One small air cylinder curls all five fingers of a robot hand. This part sits on its rod and shares the pull.

- Rod: M4 male thread, 5.5 mm long, with a shoulder.
- Five extension springs hook on, one for each digit. They are 5 mm outside, of wire up to 0.8 mm, and end in round loops.
- The springs must not rub on each other where they start, and their bundle runs on into a 19 mm bore.
- Greatest pull: 33 N on one spring, 143 N in all.
- Stroke 18 mm along the axis, no rotation needed.
- The loops rock a little in their seats at every movement, without grease.
- Four a year, used indoors.

The five pulls should sit evenly round the rod, so a turned piece is natural. Brass C360 cuts cleanly at this size and lets steel loops rock without grease.

It is 10 mm across and 11 long. The lower 6 mm has the M4 thread, enough for the whole rod end. Above it a cup, 8 mm wide and 5 deep, leaves a rim 1 mm thick. Five 1.6 mm holes go through the rim, 72° apart, and each loop passes through one and over the edge.

The rim's middle is at 4.5 mm radius, where neighbouring springs are 2 × 4.5 × sin 36° = 5.3 mm apart. That just clears their 5 mm coils and keeps the bundle slim.

Above each hole 1.2 mm of rim remains. At 33 N the two shear faces, about 2.3 mm² together, see 14 MPa.

The part in build123d (millimetres):

```python
"""Tendon yoke."""

import math
from build123d import *

YOKE_D, YOKE_H, YOKE_CUP, YOKE_HOLE, YOKE_HOLE_Z = 10, 11, (8, 5), 1.6, 9  # tendon yoke: a cup, in whose rim the five pull springs hang
DOWN = (Align.CENTER, Align.CENTER, Align.MAX)


def polar(radius, angle):
    return radius * math.cos(math.radians(angle)), radius * math.sin(math.radians(angle))


def facing(point, way, across=None):
    """A place at point whose z points along way, and whose x along across."""
    return Plane(origin=point, x_dir=across, z_dir=way).location


def outline(corners):
    with BuildSketch() as sketch:
        Polygon(*[c[:2] for c in corners], align=None)
        for u, v, size in (c for c in corners if len(c) > 2):
            corner = sketch.vertices().sort_by_distance((u, v, 0))[0]
            fillet(corner, size) if size > 0 else chamfer(corner, -size)
    return sketch.sketch


def spin(corners, mode=Mode.ADD):
    """Revolves corners (radius, z) about Z."""
    revolve(Plane.XZ * outline(corners), Axis.Z, mode=mode)


def drill(d, depth, way, *points):
    """Holes into the face that looks along way."""
    with Locations(*[facing(p, way) for p in points]):
        Cylinder(d / 2, depth, align=DOWN, mode=Mode.SUBTRACT)


def yoke_holes():
    """The middle of each hole in the yoke's rim, and its angle, from the little finger to the thumb."""
    return [(Vector(*polar((YOKE_D + YOKE_CUP[0]) / 4, angle), YOKE_HOLE_Z), angle) for angle in (198, 126, 270, 54, 342)]


r, cup, floor = YOKE_D / 2, YOKE_CUP[0] / 2, YOKE_H - YOKE_CUP[1]
with BuildPart() as part:
    spin([(2, 0), (r, 0, -0.3), (r, YOKE_H, -0.3), (cup, YOKE_H), (cup, floor), (2, floor)])  # M4
    for _, angle in yoke_holes():
        drill(YOKE_HOLE, 2, Vector(*polar(1, angle)), (*polar(r, angle), YOKE_HOLE_Z))

result = part.part
```
